- One of three planets in the fast stage of a servo gearhead; 9,000 a year.
- Meshes with a sun of 18 teeth and a fixed ring of 72 teeth, module 0.5, 20°; its centre is 11.25 mm from the sun's axis.
- Runs on a needle cage 5 × 8 × 8 mm, with 1.5 mm needles, over a hardened pin of 5.01 mm. The part itself is the needles' outer race. Play in the needles: 0.01 mm.
- Lies between a hardened washer and a steel plate, 8.2 mm apart.
- Spins at 1,600 r/min on its pin. Peak sun torque of 0.72 N m is shared by three planets.
- Backlash per mesh: 0.024 mm, half of it from each gear.
- Greased for life.

The centre distance sets 27 teeth: 0.5 × (18 + 27)/2 = 11.25 mm. The tips are then at 14.5 mm.

Load is small. Each sun mesh carries 0.72/(0.0045 × 3) = 53 N, about 40 MPa at a tooth root. The needles decide the material, since they roll directly in the bore. 16MnCr5 is hobbed soft and carburised to 60 HRC, and the bore is finished after hardening.

- **Bore 8.02 mm:** pin 5.01, two needles of 1.5 and 0.01 of play. A separate race would eat into the 2.1 mm of metal between bore and tooth roots.
- **Face 8 mm:** as wide as the cage, with 0.1 mm of float at each end.
- **Teeth thinned by 0.012 mm:** this gear's half of the backlash. Gears are matched in sets after hardening.
- **Edges:** 0.2 mm chamfers at the tips and the bore.

CAD program (build123d, mm):

```python
"""Input planet."""

import math
from build123d import *

LEAD = 0.4
MODULE = 0.5
PLANET_TEETH = 27
PRESSURE_ANGLE = 20
BACKLASH = 0.012  # off each tooth, in sets matched after hardening; with the needles' play, 12.5 minutes of arc at the output
INPUT_FACE = 8
PIN = 5
PIN_OVER = 0.01
NEEDLE, NEEDLE_PLAY = 1.5, 0.01  # needle cages K 5x8, with needles of the sort 0/-0.002
RACE = round(PIN + PIN_OVER + 2 * NEEDLE + NEEDLE_PLAY, 2)  # each planet's bore is their outer race, honed to suit the m6 pin


def polar(r, angle):
    return r * math.cos(math.radians(angle)), r * math.sin(math.radians(angle))


def level(z):
    return Plane.XY.offset(z)


def contour(start, steps, edge=LEAD, inside=False, plain=()):
    """Points (r, z) of a stepped shaft or bore from start; steps are (diameter, where it ends). Proud corners are chamfered, but for the plain steps."""
    way, points = (-1 if inside else 1), []
    for k, (d, end) in enumerate(steps):
        r, begin = d / 2, steps[k - 1][1] if k else start
        before, after = (way * (d - steps[j][0]) / 2 if 0 <= j < len(steps) else 9 for j in (k - 1, k + 1))
        first, last = (edge if step > 1.5 * edge and k not in plain else 0 for step in (before, after))
        points += [(r - way * first, begin), (r, begin + first)] if first else [(r, begin)]
        points += [(r, end - last), (r - way * last, end)] if last else [(r, end)]
    return points


def half_section(outside, inside=None):
    inside = inside or [(0, outside[0][1]), (0, outside[-1][1])]
    with BuildSketch(Plane.XZ) as section:
        Polygon(*outside, *reversed(inside), align=None)
    return section.sketch


def flank(module, teeth, low, high, thinned):
    """An involute flank from radius low to high: (radius, degrees from the tooth's middle)."""
    alpha = math.radians(PRESSURE_ANGLE)
    base = module * teeth / 2 * math.cos(alpha)
    half = (math.pi * module / 2 - thinned) / (module * teeth) + math.tan(alpha) - alpha
    first, last = (math.sqrt(max(r / base, 1) ** 2 - 1) for r in (low, high))
    rolls = [math.sqrt(first**2 + (last**2 - first**2) * (k / 4) ** 1.5) for k in range(5)]
    return [(base * math.hypot(1, t), math.degrees(half - t + math.atan(t))) for t in rolls]


def gear_outline(module, teeth, z, thinned, low=None, high=None):
    """A spur gear with a tooth on +x. With low and high it is the opening of an internal gear."""
    low, high = low or module * (teeth / 2 - 1.25), high or module * (teeth / 2 + 1)
    side = flank(module, teeth, low, high, thinned)
    (foot, foot_angle), (_, tip_angle), step = side[0], side[-1], 360 / teeth
    edges = []
    for k in range(teeth):
        a = k * step
        for way in (-1, 1):
            edges.append(Edge.make_spline([Vector(*polar(r, a + way * t), z) for r, t in side]))
            if foot > low + 1e-3:
                edges.append(Edge.make_line(*((*polar(r, a + way * foot_angle), z) for r in (low, foot))))
        edges.append(Edge.make_three_point_arc(*((*polar(high, a + t), z) for t in (-tip_angle, 0, tip_angle))))
        edges.append(Edge.make_three_point_arc(*((*polar(low, a + t), z) for t in (foot_angle, step / 2, step - foot_angle))))
    return Face(Wire(edges))


def tooth_gaps(module, teeth, thinned, z=-0.5):
    """What the hob takes from a blank."""
    tip = module * (teeth / 2 + 1.05)
    with BuildSketch(level(z)) as gaps:
        Circle(tip + 1)
        add(gear_outline(module, teeth, 0, thinned, high=tip), mode=Mode.SUBTRACT)
    return gaps.sketch


def bushing(outside, inside, length, edge=0.0):
    with BuildPart() as ring:
        revolve(half_section(contour(0, [(outside, length)], edge), contour(0, [(inside, length)], edge, True)), Axis.Z)
    return ring.part


def tip_diameter(teeth):
    return MODULE * (teeth + 2)


GEAR_EDGE = 0.2
teeth = PLANET_TEETH
face = INPUT_FACE
bore = RACE

with BuildPart() as gear:
    add(bushing(tip_diameter(teeth), bore, face, GEAR_EDGE))
    extrude(tooth_gaps(MODULE, teeth, BACKLASH), face + 1, dir=(0, 0, 1), mode=Mode.SUBTRACT)

result = gear.part
```
